A hypoid pinion in a robot's forearm drive runs in two angular contact bearings of 15 × 35 × 11 mm, and this part holds them so that the set can be built on the bench and slid into an aluminium housing. Measured inward from the housing's outer face, a 59 mm counterbore ends at 29 mm, with M4 threads on a 50 mm circle in its floor and a 42 mm bore going on from there; a spur wheel of 42 mm turns in the counterbore from 7 to 18 mm, its hub ends at 24 mm, and the pinion's head starts at 60 mm. The teeth push along the axis with 2.2 kN continuously and 3.7 kN at peak, both ways, in oil. One set goes into each of 200 arms a year.

The two bearings must share one axis, or the hypoid teeth run on their edges. I turn the cartridge from C45 and grind both 35 mm seats in one setting. Steel also expands like the bearing rings, which aluminium would not.

Between the seats a 4 mm shoulder stays at 30 mm bore. The bearings stand back to back against it, so it takes the thrust both ways. Its 0.5 mm chamfers and the bearings' 0.6 mm corners leave a face from 31 to 33.8 mm across: 3,700 N on 142 mm² is 26 MPa, which C45 carries easily.

The body is 41.96 mm across and slides into the 42 mm bore with 3.5 mm of wall round the bearings. A 58 mm flange, 5 mm thick, sits on the counterbore's floor and fixes the depth. Six 4.5 mm holes take M4 screws, 0.6 kN each at peak. Their heads end 2 mm short of the spur wheel's teeth. The whole part is 26 mm long, from the wheel's hub to 10 mm before the pinion's head.

The part in CadQuery (millimetres):

```python
"""J4 cartridge."""

import cadquery as cq

M4_CLEAR = 4.5  # ISO 273
LEAD = 0.5
PLAY = 0.04
PINION_BEARING_OD = 35
PINION_BEARING_WIDTH = 11
CARTRIDGE_Z = 24
CARTRIDGE_END = 50
J4_CARTRIDGE_D = 42
J4_CARTRIDGE_FLANGE = 58
J4_CARTRIDGE_SEAT = 29
J4_CARTRIDGE_BOLT_CIRCLE = 50
PINION_SLEEVE = CARTRIDGE_Z + PINION_BEARING_WIDTH, CARTRIDGE_END - PINION_BEARING_WIDTH
PINION_SLEEVE_BORE = 30

flange_r = J4_CARTRIDGE_FLANGE / 2
body_r = (J4_CARTRIDGE_D - PLAY) / 2
bearing_r = PINION_BEARING_OD / 2
sleeve_r = PINION_SLEEVE_BORE / 2

# both sides of a turned section, as (radius, z)
outside = [
    (flange_r - LEAD, CARTRIDGE_Z),
    (flange_r, CARTRIDGE_Z + LEAD),
    (flange_r, J4_CARTRIDGE_SEAT - LEAD),
    (flange_r - LEAD, J4_CARTRIDGE_SEAT),
    (body_r, J4_CARTRIDGE_SEAT),
    (body_r, CARTRIDGE_END - LEAD),
    (body_r - LEAD, CARTRIDGE_END),
]
bore = [
    (bearing_r + LEAD, CARTRIDGE_Z),
    (bearing_r, CARTRIDGE_Z + LEAD),
    (bearing_r, PINION_SLEEVE[0]),
    (sleeve_r + LEAD, PINION_SLEEVE[0]),
    (sleeve_r, PINION_SLEEVE[0] + LEAD),
    (sleeve_r, PINION_SLEEVE[1] - LEAD),
    (sleeve_r + LEAD, PINION_SLEEVE[1]),
    (bearing_r, PINION_SLEEVE[1]),
    (bearing_r, CARTRIDGE_END - LEAD),
    (bearing_r + LEAD, CARTRIDGE_END),
]  # the pair stands back to back

result = (
    cq.Workplane("XZ")
    .polyline(outside + bore[::-1])
    .close()
    .revolve(360, (0, 0, 0), (0, 1, 0))
    .copyWorkplane(cq.Workplane("XY", origin=(0, 0, J4_CARTRIDGE_SEAT)))
    .polarArray(J4_CARTRIDGE_BOLT_CIRCLE / 2, 30, 360, 6)
    .hole(M4_CLEAR, J4_CARTRIDGE_SEAT - CARTRIDGE_Z)
)
```
